A finger of a prosthetic hand is closed by a crank that turns on the knuckle's 2 mm pin. Take that pin as the origin, with x toward a second 2 mm pin at (21, 0), on which a 9 mm wide link turns; the crank holds this pin fast by a straight knurl at one end, 2.2 mm across and 1.5 mm long. A push rod acts at 10 mm radius, 7° behind that line, at (9.9, −1.2). It turns on a 3 mm sleeve, clamped against the crank's outer face by a 2 × 8 mm tapping screw. At the knuckle the crank straddles a finger bone 9 mm wide and runs between fork faces 14.4 mm apart. The rod brings up to 48 N and the link takes up to 14 N, both ways. Two fingers in each hand need one, so 20 a year.

The crank has to reach round the finger bone and still act as one piece. I use two flat cheeks, each 2.3 mm thick, 9.4 mm apart inside and 14 mm overall. That leaves 0.2 mm at every running face.

A barrel 5.2 mm across joins them at the rod's point. It sits clear of the knuckle and also gives the rod's screw its thread: about 5.5 mm of a 1.6 mm pilot hole. The rod pulls on one side only, and the barrel carries its load across to the far cheek.

Each cheek is stretched round all three points, so the lagging rod hole has full material about it. The link's 14 N at 11 mm from the barrel gives about 155 N·mm, under 6 MPa in two cheeks 6 mm deep.

It is filament printed in ABS, lying, with its arms along the layers. The knuckle hole is drilled 2.1 mm to turn, the link's 2.0 mm to grip.

CAD program (CadQuery, mm):

```python
"""Outer crank."""

import math
import cadquery as cq

TIGHT, RUN = 2, 2.1  # drilled: grips a pin's knurl, turns on a pin
PILOT = 1.6
LEAD_IN = 0.3
PLAY = 0.2  # between printed faces that slide
HORN_R = 10
OUTER = (4.7, 7)  # a cheek's inner and outer face, from the crank's middle plane
SMALL_HUB = 3.6
EYE = 2.8


def polar(radius, degrees, centre=(0, 0)):
    return (centre[0] + radius * math.cos(math.radians(degrees)), centre[1] + radius * math.sin(math.radians(degrees)))


KNUCKLE = (0, 0)
CRANK_R = 21
OUTER_LAG = 7  # an outer finger's rod pin lags its crank, so that every rod stays 22 degrees off its dead centres


def outline(plane, *eyes):
    """A flat shape stretched anticlockwise round circles (x, y, radius)."""
    after = eyes[1:] + eyes[:1]
    normals = [math.degrees(math.atan2(b[1] - a[1], b[0] - a[0]) - math.acos((a[2] - b[2]) / math.dist(a[:2], b[:2]))) for a, b in zip(eyes, after)]
    shape = plane
    for k, a in enumerate(eyes):
        turn = (normals[k] - normals[k - 1]) % 360
        start, middle, end = (polar(a[2], normals[k - 1] + turn * t, a) for t in (0, 0.5, 1))
        shape = shape.lineTo(*start) if k else shape.moveTo(*start)
        shape = shape.threePointArc(middle, end)
    return shape.close()


rod_pin, end_pin = polar(HORN_R, -OUTER_LAG), (CRANK_R, 0)

cheek = outline(
    cq.Workplane("XZ", origin=(0, -OUTER[0], 0)),
    (*KNUCKLE, SMALL_HUB),
    (*rod_pin, EYE + PLAY),
    (*end_pin, EYE),
).extrude(OUTER[1] - OUTER[0])

part = (
    cq.Workplane("XZ")
    .moveTo(*rod_pin)
    .circle(EYE - PLAY)
    .extrude(OUTER[0], both=True)
    .union(cheek)
    .union(cheek.mirror("XZ"))
)

# pin holes across, with a lead-in at both mouths
part = (
    part.copyWorkplane(cq.Workplane("XZ", origin=(0, -OUTER[1], 0)))
    .moveTo(*KNUCKLE).hole(RUN)
    .moveTo(*rod_pin).hole(PILOT)
    .moveTo(*end_pin).hole(TIGHT)
    .faces("<Y or >Y")
    .edges("%CIRCLE")
    .filter(lambda e: e.radius() < EYE / 2)
    .chamfer(LEAD_IN)
)

result = part
```
